The fixed ring of a robot joint's output bearing is also the face that the robot's link bolts to. Heights are from its rear face.
- Runs on 40 crossed rollers, 5 mm in diameter and 4.8 mm long, on a 70.5 mm circle at 7 mm height, axes at 45° in turn. The inner ring is one piece, 70 mm outside, and ends at 18 mm; the rollers go in after the rings are nested.
- Lip seal 70 × 78 × 5 at the front.
- Gear brim behind: a 75 mm pilot 1.6 mm high with 0.01 mm of clearance in the ring, sealed by a 77 × 0.8 mm O-ring, and held by four M3 screws at 15° and every 90° on 84 mm.
- Twelve M3 screws pass through on 84 mm, every 30° from 0°.
- The link centres on 90 mm.
- 100 N m tilting, 182 N m torque; 1,500 a year.

Rollers under preload need a hard, true track, so the ring is 100Cr6: turned, drilled, hardened, then ground and blackened. Hardening warps so thin a ring by more than the brim's 0.01 mm of clearance, so the pilot bore, the seal seat, the outside and both faces are ground as well as the raceway.

The track is a 90° groove with a small relief at its root, where the two ground flanks meet. With the inner ring in one piece, the rollers need a way in. A split outer ring would make the clamping screws part of the preload. I keep it whole and bore one radial hole at 75°, midway between two screw holes. A tilted roller measures √(5² + 4.8²) = 6.9 mm across its corners, so the hole is 7.5 mm. A 2 mm pin hole from the rear crosses it to fix a plug, and continues thinner to the front so that the pin can be driven out. The plug carries the track across the hole, so it is pinned in while the raceway is ground, and stays with its ring.

The ring is 17 mm high, with the seal 0.2 mm below its face. The 3.5 mm screw holes leave about 1.25 mm of steel to the outside and to the seal seat. The O-ring lies in a rear groove 0.6 mm deep.

The model, in CadQuery:

```python
"""Outer ring."""

import math
import cadquery as cq


def polar(r, angle):
    return r * math.cos(math.radians(angle)), r * math.sin(math.radians(angle))


def circle(d, count, first=0):
    """Evenly spaced places on a bolt circle."""
    return [polar(d / 2, first + 360 * k / count) for k in range(count)]


BARREL_D = 90
COVER_H = 10.5
HOUSING_H = 42
PLATE_H = 3.5
BRIM_H = 3
RING_H = 17
HOUSING_Z = COVER_H
PLATE_Z = HOUSING_Z + HOUSING_H
BRIM_Z = PLATE_Z + PLATE_H
RING_Z = BRIM_Z + BRIM_H
FACE_Z = RING_Z + RING_H
EDGE = 0.4
LEAD = 0.3
PITCH = {2: 0.4, 2.5: 0.45, 3: 0.5}
DOWEL_D = 2
DOWEL_DRILL_D = 1.85
FIXED_PCD = 84
BOLT_HOLE_D = 3.5
FIXED_HOLES = circle(FIXED_PCD, 12)
NOTCH_AT = 15
GEAR_THREAD = 4.5
GEAR_SCREWS = circle(FIXED_PCD, 4, NOTCH_AT)
CORD = 0.8
GLAND_H = 0.75
FACE_GROOVE_W, FACE_GROOVE_H, RING_O_RING_D = 1.2, CORD * GLAND_H, 77
BRIM_PILOT_D = 75
DIAPHRAGM_Z = RING_Z + 1.6
SEAL_D, SEAL_H = 78, 5
SEAL_Z = FACE_Z - SEAL_H - 0.2
RING_BORE_D = 71
RACE_D = 70.5
RACE_Z = RING_Z + 7
ROLLER_D = 5
PRELOAD = 0.002  # on each roller; the rollers' grade is picked to the ground raceways
RACE_HALF = (ROLLER_D - PRELOAD) / math.sqrt(2)
RACE_RELIEF_W = 0.8
RACE_RELIEF_H = 0.2
PLUG_AT = 75
PLUG_D = 7.5
PLUG_PIN_L = 12
PLUG_PIN = [polar(FIXED_PCD / 2, PLUG_AT)]


def raceway(d, way):
    """A 90 degree raceway in the face d, going up, with a relief at its root; way: 1 if it is cut outward."""
    root, half = RACE_D + 2 * way * RACE_HALF, RACE_RELIEF_W / 2
    mouth, relief, neck = abs(root - d) / 2, root + 2 * way * RACE_RELIEF_H, root - 2 * way * half
    return [(d, RACE_Z - mouth), (neck, RACE_Z - half), (relief, RACE_Z - half), (relief, RACE_Z + half), (neck, RACE_Z + half), (d, RACE_Z + mouth)]


OUTER_RING = [
    (BRIM_PILOT_D, RING_Z, 0.2), (BARREL_D, RING_Z, EDGE), (BARREL_D, FACE_Z, EDGE), (SEAL_D, FACE_Z, LEAD), (SEAL_D, SEAL_Z, -0.5), (RING_BORE_D, SEAL_Z),
    *raceway(RING_BORE_D, 1)[::-1], (RING_BORE_D, DIAPHRAGM_Z + LEAD), (BRIM_PILOT_D, DIAPHRAGM_Z + LEAD)]


def section(outline, zero=0):
    """The half section of a turned piece whose origin lies at the level zero."""
    points = [(d / 2, z - zero) for d, z, *_ in outline]
    half = cq.Sketch().polygon(points + points[:1])
    for d, z, size in (corner for corner in outline if len(corner) == 3):
        half.reset().vertices(cq.selectors.NearestToPointSelector((d / 2, z - zero, 0)))
        half = half.chamfer(size) if size > 0 else half.fillet(-size)
    return half.reset()


def bore(places, d, depth):
    """Holes from the lower face, upward."""
    return cq.Workplane("XY").pushPoints(places).circle(d / 2).extrude(depth)


def tapped(places, size, depth):
    """Blind threads, drilled two pitches deeper."""
    return bore(places, size, depth).union(bore(places, size - PITCH[size], depth + 2 * PITCH[size]))


def face_groove(o_ring_d):
    return (
        cq.Workplane("XY")
        .circle((o_ring_d + CORD + FACE_GROOVE_W) / 2)
        .circle((o_ring_d + CORD - FACE_GROOVE_W) / 2)
        .extrude(FACE_GROOVE_H)
    )


plug_hole = (
    cq.Workplane(cq.Plane(origin=(0, 0, RACE_Z - RING_Z), xDir=(0, 0, 1), normal=(*polar(1, PLUG_AT), 0)))
    .circle(PLUG_D / 2)
    .extrude(BARREL_D)
)

ring = (
    cq.Workplane("XZ")
    .placeSketch(section(OUTER_RING, RING_Z))
    .revolve(360, (0, 0, 0), (0, 1, 0))
    .cut(bore(FIXED_HOLES, BOLT_HOLE_D, RING_H))
    .cut(tapped(GEAR_SCREWS, 3, GEAR_THREAD))
    .cut(bore(PLUG_PIN, DOWEL_D, PLUG_PIN_L + 1))
    .cut(bore(PLUG_PIN, DOWEL_DRILL_D, RING_H))  # to drive the pin out
    .cut(face_groove(RING_O_RING_D))
    .cut(plug_hole)
)

result = ring
```
